In a hollow robot joint, loose cores run through a motor shaft that spins at up to 3,000 rpm. A tube has to keep them off it, turning only with the joint's output, at 30 rpm. Measured from the inner face of the output hub, the hub has a 15 mm hole through its 10 mm thickness. The motor shaft, bore 19, lies from 43 to 111. A plain bush of 16.06 in the circuit board follows from 111.4 to 114.4. Just beyond it the tube must carry an encoder ring, bore 16 and 5 wide, which is slid to set its gap and then locked by a screw. Two cores of 3.2 and a bundle of 2.4 pass inside, with a 0.3 liner. The joints of a year's robots take 150.

Drawn stainless tube, 17.46 outside and 12.7 inside, already fits between cores and shaft. It leaves 0.77 to the spinning bore, and with the liner 12.1 for cores that lie 8.8 wide. So 108 mm of its length stays as supplied, and only the ends are turned. Type 304, annealed after drawing, is practically non-magnetic, which suits a part that carries an encoder ring.

One end is turned to 14.95 over 10 mm. It is bonded in the hub, and its shoulder sets the length. That seat alone would leave 120 mm overhanging, so the other end is turned to 15.96 and runs in the board's bush, at the joint's slow speed.

The same journal goes on through the encoder ring without a shoulder, so the ring can slide until its gap is right. The wall there is 1.6, enough to take the point of the locking screw.

CAD program (build123d, mm):

```python
"""Large cable tube. The hub's inner face, from which the brief measures, is z = -66 here (s.output)."""

import math
from build123d import *

SLIP = 0.04
BOND = 0.05
CABLE_BEND = 3.1  # bend radius of a cable, in diameters
PITCH = {2.5: 0.45, 3: 0.5, 4: 0.7, 5: 0.8, 6: 1, 8: 1.25, 12: 1.75}
WALL = 4
BRAKE_FLANGE = 1.5
STANDOFF_L = 15
BOARD_T = 1.6
RING_T = 3
RING_GAP = 1.3
SIGNAL_D = 2.4
POLE_W, TRACK_OFFSET = 1.28, 1.8  # of the encoder rings: a pole of the master track, and how far that lies outside the chip's middle
SHIM_T = 0.8  # under the motor's encoder ring: peeled from 1.5 until the ring stands 0.4 under its chip, measured from the standoffs
OUTPUT_RING_T = 5
SADDLE_Y = -37


class Joint:
    """The sizes of one joint. z runs along its axis to the cap, from where the branch's axis (+x) meets it."""

    def __init__(self, **sizes):
        vars(self).update(sizes)
        self.face = self.mouth - self.seam  # where the next link begins
        self.seat = self.mouth + self.recess + self.flange_t  # the reducer's flange lies on the can's here
        self.ledge = self.seat + self.can_flange
        self.output = self.seat - self.output_h
        self.hub_face = self.output - self.hub_t
        self.spigot_l = self.face - self.hub_face
        self.socket_screw_at = self.spigot_l - self.hub_t / 2
        self.gear_end = self.seat + self.gear_l
        self.input = self.gear_end + 3
        self.rotor_z = self.input + self.shaft_flange
        self.stack_z = self.rotor_z + 2
        self.can_floor = self.stack_z + self.stack + self.winding + 2
        self.can_top = self.can_floor + self.can_end
        self.board_z = self.can_top + BRAKE_FLANGE + STANDOFF_L
        self.motor_ring_z = self.board_z - RING_GAP - RING_T
        self.shim_z = self.motor_ring_z - SHIM_T
        self.board_top = self.board_z + BOARD_T
        self.output_ring_z = self.board_top + RING_GAP
        self.tube_top = self.output_ring_z + OUTPUT_RING_T + 0.5
        self.track_r = self.pole_pairs * POLE_W / math.pi - TRACK_OFFSET  # where the encoder chips stand
        self.ribbon_t = max(self.core_d, SIGNAL_D)
        self.carrier_top = round(self.tube_top + (CABLE_BEND - 0.5) * self.ribbon_t, 1)
        self.recess_d = self.flange_d + 1
        self.seal_z = self.mouth + self.recess  # the seal stops on the reducer's flange
        self.harness_r = (self.can_d + self.d) / 4 - WALL / 2  # between can and housing
        self.collar_d = self.flange_d - 0.2


LARGE = Joint(
    name="Large", d=116, mouth=-60, seam=3, top=74, cap_z=45, cap_pcd=103, cap_m=3, post_d=8, pin_angle=60,
    # strain wave reducer size 25
    recess=6, flange_d=110, flange_t=9, flange_pcd=102, flange_n=8, flange_m=4, flange_screw=16, gear_d=85, gear_l=22, output_d=76, output_h=21,
    output_pcd=57, output_n=8, output_m=5, output_screw=12, input_d=48, input_bore=29, input_pcd=40, input_m=3, input_screw=16, dowel_d=4, dowel_l=16,
    # frameless motor 85 x 27 in its can
    stator_d=85, stack=27, winding=5.5, gap_d=63, rotor_bore=51, rim=2.2, can_d=92, can_flange=4, can_end=9, ledge_t=14, amps=16, brake_ohms=380,
    lead_r=36, lead_out=40, lead_angle=227, lead_d=4.5, motor_plug=(14, 6, 6),
    # rotor shaft, bearing 6805, brake and encoder rings
    shaft_flange=4, shaft_flange_d=55, shaft_grip=11, shaft_bore=19, bearing=(25, 37, 7), inner_ring_d=28.8, brake_bore=24, brake_flats=22.6, brake_d=62, brake_flange_d=88,
    ring_bore=22, ring_d=56, pole_pairs=64, saddle=True,
    # board, cable tube and power cores of 2.5 mm2
    standoff_pcd=80, board_d=100, board_hole=18, tube_d=17.462, tube_bore=12.7, journal_d=16, tube_seat=15, core_d=3.2, power_plug=(10, 5, 6), loop=(32, -22), carrier_screw=10,
    sockets={"axis power": (-41, -9), "axis signal": (-32, 14), "branch power": (33.5, 13), "branch signal": (27, 25), "motor": (0, SADDLE_Y - 7.5), "brake": (36, -8), "wrists": (-35, 3)},
    # hub and its seal
    hub_t=10, spigot_d=100, land_d=104, seal_w=4, socket_m=5, socket_screw=16, socket_thread=11.5,
)
ON = (Align.CENTER, Align.CENTER, Align.MIN)
UNDER = (Align.CENTER, Align.CENTER, Align.MAX)


def chamfered(points):
    """The corners of an outline; a third number at a corner chamfers it."""
    corners = []
    for before, p, after in zip(points[-1:] + points[:-1], points, points[1:] + points[:1]):
        if len(p) == 2:
            corners.append(p)
            continue
        for q in (before, after):
            part = p[2] / math.dist(p[:2], q[:2])
            corners.append((p[0] + (q[0] - p[0]) * part, p[1] + (q[1] - p[1]) * part))
    return corners


def outline(points, plane=Plane.XZ, radius=0):
    """A sketch through these corners; on XZ they are (radius, z), ready to revolve."""
    with BuildSketch(plane) as sketch:
        with BuildLine():
            Polyline(*chamfered(list(points)), close=True)
        make_face()
        if radius:
            fillet(sketch.vertices(), radius)
    return sketch.sketch


def rod(d, z0, z1, mode=Mode.ADD):
    with Locations((0, 0, z0)):
        Cylinder(d / 2, z1 - z0, align=ON, mode=mode)


def drill(*groups):
    """Cuts groups of holes in the part that is being built. The core hole goes two pitches past a blind thread, and 1 past a blind fit."""
    for g in groups:
        with Locations(*g.places):
            rod(g.d, -g.depth, 1, Mode.SUBTRACT)
            if g.kind == "tap" and g.blind:
                rod(g.d - PITCH[g.d], -g.depth - 2 * PITCH[g.d], 0, Mode.SUBTRACT)
            if g.kind == "ream" and g.blind:
                rod(g.d - 0.2, -g.depth - 1, 0, Mode.SUBTRACT)
                with Locations((0, 0, -g.depth - 1)):
                    Cone(0.1, g.d / 2 - 0.1, 0.3 * (g.d - 0.4), align=UNDER, mode=Mode.SUBTRACT)
            if g.sink:
                with Locations((0, 0, g.flare)):
                    Cone(g.d / 2 - 0.2, g.sink / 2 + g.flare, (g.sink - g.d) / 2 + g.flare + 0.2, align=UNDER, mode=Mode.SUBTRACT)


def turned(profile, *holes):
    with BuildPart() as part:
        revolve(outline(profile), Axis.Z)
        drill(*holes)
    return part.part


def cable_tube_profile(s):
    """Its shoulder stops on the hub; its journal runs in the support bush and carries the output's encoder ring."""
    bore, r, foot, journal = s.tube_bore / 2, s.tube_d / 2, (s.tube_seat - BOND) / 2, (s.journal_d - SLIP) / 2
    return [(bore, s.hub_face, 0.4), (foot, s.hub_face, 0.3), (foot, s.output), (r, s.output), (r, s.board_z - 4), (journal, s.board_z - 2), (journal, s.tube_top, 0.3), (bore, s.tube_top, 0.4)]


s = LARGE

result = turned(cable_tube_profile(s))
```
